Below the sloping front panel of a sweeping robot's cover, the nose is still open. Close it down towards the bumper.

x is to the machine's left, y rearward, z up from the floor. The front panel is 3 mm ABS. Its outer face falls forward at 30° from (y -300, z 270), and the front edge of that face is bowed to a 940 mm radius about (x 0, y 490). The edge is cut square to the panel's sheet. The left side panel's inner face is at x 302. The bumper's bracket reaches z 76 below you. The right corner belongs to a side brush: stay left of a line from (x -245, z 190) to (x -210, z 80).

The joint to the front panel must not show from ahead. The part takes only knocks and dust. Ten a year.

The nose curves only one way, so a flat blank will do: 3 mm ABS, routed and bent hot over a form. A laser would melt the edges and give off hydrogen cyanide.

Its outer radius is 938 mm about the same centre as the panel's edge. The panel's upper edge thus overhangs it by 2 mm. The panel's lower edge lies 1.5 mm further back, as it is cut square to the sloping sheet, so 0.5 mm is left at the joint. That hides it, as long as the part is set no further forward when it is welded. The top edge follows the panel's underside, about 181 mm up in the middle and 210 mm at the left end.

All edges are cut square to the sheet. Against the 30° slope this leaves a vee that opens to the inside, where a hot-air weld fills it out of sight.

The lower edge is at z 80, 4 mm over the bracket. On the right the part ends at x -240, and below z 190 it slants in to x -205, which leaves the brush its corner.

The part in build123d (millimetres):

```python
"""Apron."""

import math
from build123d import *

WIDTH = 610
SKIN = 3  # ABS sheet
INNER = WIDTH / 2 - SKIN
HEM_Z = 80  # lower edge of the cover
NOSE_Y, NOSE_R = -450, 940  # the nose is bowed in plan
APRON_R = NOSE_R - 2
WALL_Y = -300
WALL_FOOT = 270
SLOPE = 30
APRON_CUT = [(-240, 190), (-205, HEM_Z)]  # corner cut away for the side brush: x, z
X, Y, Z = Vector(1, 0, 0), Vector(0, 1, 0), Vector(0, 0, 1)


def polar(radius, degrees, centre=(0, 0)):
    return centre[0] + radius * math.cos(math.radians(degrees)), centre[1] + radius * math.sin(math.radians(degrees))


def outline(points, radius=0):
    """A sketch through the corners, rounded by radius."""
    area = sum(a[0] * b[1] - a[1] * b[0] for a, b in zip(points, [*points[1:], points[0]]))
    with BuildSketch() as sketch:
        Polygon(*(points if area > 0 else points[::-1]), align=None)
        if radius:
            fillet(sketch.vertices(), radius)
    return sketch.sketch


def sector(centre, inner, outer, start, end):
    """The section of a rolled sheet between two angles."""
    rims = [Edge.make_three_point_arc(*(polar(r, a, centre) for a in (start, (start + end) / 2, end))) for r in (inner, outer)]
    return Face(Wire(rims + [Edge.make_line(polar(inner, a, centre), polar(outer, a, centre)) for a in (start, end)]))


def along(section, y0, y1, mode=Mode.ADD):
    """Extrudes a section in x and z from y0 to y1."""
    extrude(Plane.XZ.offset(-y0) * section, amount=y1 - y0, dir=Y, mode=mode)


def upward(section, z0, z1, mode=Mode.ADD):
    """Extrudes a section in x and y from z0 to z1."""
    extrude(Plane.XY.offset(z0) * section, amount=z1 - z0, dir=Z, mode=mode)


SLOPE_PLANE = Plane(origin=(0, WALL_Y, WALL_FOOT), x_dir=X, z_dir=Z.rotate(Axis.X, SLOPE))

centre = (0, NOSE_Y + NOSE_R)
angle = lambda x: 270 + math.degrees(math.asin(x / APRON_R))
with BuildPart() as blank:
    upward(sector(centre, APRON_R - SKIN, APRON_R, angle(APRON_CUT[0][0]), angle(INNER)), HEM_Z, WALL_FOOT)
    along(outline([*APRON_CUT, (-WIDTH, HEM_Z), (-WIDTH, APRON_CUT[0][1])]), NOSE_Y, WALL_Y, Mode.SUBTRACT)
    split(bisect_by=SLOPE_PLANE.offset(-SKIN), keep=Keep.BOTTOM)
with BuildPart() as apron:  # its edges are square to the sheet, which leaves a vee for the weld
    thicken(max(blank.faces().filter_by(GeomType.CYLINDER), key=lambda f: f.radius), -SKIN)

result = apron.part
```
